Job: the driven wheel of a small radio-controlled toy, one on each side, so 200,000 a year.

Measured outward from the gearbox cover, the steel axle ends at 5.4 mm. It is 2.0 mm across and knurled where the wheel sits. The wheel must not rub on the cover, and the shell's wall stands at 6.2 mm.

It carries a soft tyre, 4.4 mm wide with a 24.2 mm bore. The tyre holds when stretched by about 3%. Inside, at mid width, it has a groove 2.0 mm wide and 0.6 deep with 45 degree sides.

Each wheel bears about 2 N. The axle brings 24 mN m in normal running and 89 mN m when the toy is held, and the wheel may not slip on it. Floors are hard and indoors. The wheel goes on last, from outside.

The torque has to pass through a 2 mm shaft, so the hub decides the shape. The wheel is 5 mm wide, ends flush with the axle and leaves 0.4 mm to the cover. The hub uses that whole width. Its 1.96 mm bore is pressed on the knurl, with a chamfer on the side that goes on first. Stalled, 89 mN m at 1 mm radius is 89 N over about 30 mm², or 3 MPa of shear, which acetal holds easily.

The rim is 25 mm across, which stretches the tyre by 0.8 mm. A ridge 2 mm wide and 0.6 high fills the tyre's groove and keeps it from walking off sideways.

Between hub and rim the outer side is dished, down to a 1.4 mm web. Hub, web and rim are then all about 1.4 mm thick, except under the ridge, where the rim comes to 2.0 mm. That ring cools last, but alike all the way round, so the moulding stays round.

CAD program (FreeCAD, mm):

```python
"""Wheel. z = 0 is its inner side, 0.4 mm out from the gearbox cover; +z points outward."""

import FreeCAD as App
import Part
from FreeCAD import Vector

THIN = 1.4
GRIP = 0.04
RIM_D = 25
SHAFT_D = 2.0
WHEEL_W = 5.0
RIDGE_W = 2.0
RIDGE_H = 0.6


def ridge(r, middle):
    """The ring on a rim of radius r that keeps its tyre on, as corners of a section."""
    return [(r, middle - RIDGE_W / 2), (r + RIDGE_H, middle - RIDGE_W / 2 + RIDGE_H), (r + RIDGE_H, middle + RIDGE_W / 2 - RIDGE_H),
            (r, middle + RIDGE_W / 2)]


r, bore = RIM_D / 2, (SHAFT_D - GRIP) / 2
section = [(bore + 0.2, 0), (r - 0.3, 0), (r, 0.3), *ridge(r, WHEEL_W / 2), (r, WHEEL_W - 0.3), (r - 0.3, WHEEL_W), (r - 1.3, WHEEL_W),
           (r - 1.4, THIN), (2.5, THIN), (2.4, WHEEL_W), (bore, WHEEL_W), (bore, 0.2)]
points = [Vector(x, 0, z) for x, z in section]
profile = Part.Face(Part.makePolygon(points + [points[0]]))

result = profile.revolve(Vector(0, 0, 0), Vector(0, 0, 1), 360)
Part.show(result)
```
